A sliding steel carrier in a pallet robot's lift pushes a rod at each side, and this pin is the joint between them. The carrier has a 15 mm reamed hole in its side face, 24 mm deep before it breaks into the ball nut's bore. The rod's plain bush has a 15 mm bore and runs from 1.6 to 10.5 mm off that face; the rod itself ends at 12.5 mm, and a leg wall stands at 17 mm. The rod swings through 28° and pushes across the pin with up to 7.2 kN, and it must not wander off. There are four per robot, 800 a year.

With only 17 mm beside the carrier, the pin has to be short and strong. The push acts about 6 mm from the carrier's face, giving 44 N·m and roughly 130 MPa in a 15 mm section. Tempered 42CrMo4 carries that with a wide margin.

One end is a 15.03 mm seat, 22 mm long, pressed into the hole and ending 2 mm short of the nut's bore. A 20 mm collar, 1.5 mm thick, stops it at the right depth and keeps the bush off the carrier.

The journal is 14.96 mm, so the rod swings freely. A 14.3 mm groove starts 13.1 mm from the face, and its circlip leaves the rod 1 mm of play in all: 0.1 mm at the collar, 0.6 mm at the circlip, and 0.3 mm that the 1 mm ring can shift in its 1.3 mm groove. The end stands out 16 mm, 1 mm clear of the wall.

The pin is turned from bar, and seat and journal are ground.

The model, in build123d:

```python
"""Trunnion."""

from build123d import *

PIN_D = 15
PLAY = 0.04
PRESS = 0.03
LINK_T = 10
LINK_U = 47.5
PIN_GROOVE = (14.3, 1.3)
LINK_FLOAT = 0.6
CARRIER = (90, 50, 50)
TRUNNION_DEPTH = 22
TRUNNION_COLLAR = (20, 1.5)


def turned(profile):
    """A round piece about z from its half section, (radius, z) point by point."""
    with BuildPart(mode=Mode.PRIVATE) as piece:
        with BuildSketch(Plane.XZ):
            Polygon(*profile, align=None)
        revolve(axis=Axis.Z)
    return piece.part


def grooved_end(face, edge):
    """The end of a pin, from the face that its circlip lies on; DIN 471 asks for a land of 1.1 behind the groove."""
    r, (floor, width) = (PIN_D - PLAY) / 2, PIN_GROOVE
    land = face + width + 1.1
    return [(r, face), (floor / 2, face), (floor / 2, face + width), (r, face + width), (r, land), (r - edge, land + edge), (0, land + edge)]


seat, run, (collar, wide) = (PIN_D + PRESS) / 2, (PIN_D - PLAY) / 2, TRUNNION_COLLAR
with BuildPart() as pin:
    add(turned([(0, -TRUNNION_DEPTH), (seat - 1, -TRUNNION_DEPTH), (seat, 1 - TRUNNION_DEPTH), (seat, 0), (collar / 2, 0), (collar / 2, wide), (run, wide),
                *grooved_end(LINK_U + LINK_T + LINK_FLOAT - CARRIER[0] / 2, 0.5)]))

result = pin.part
```
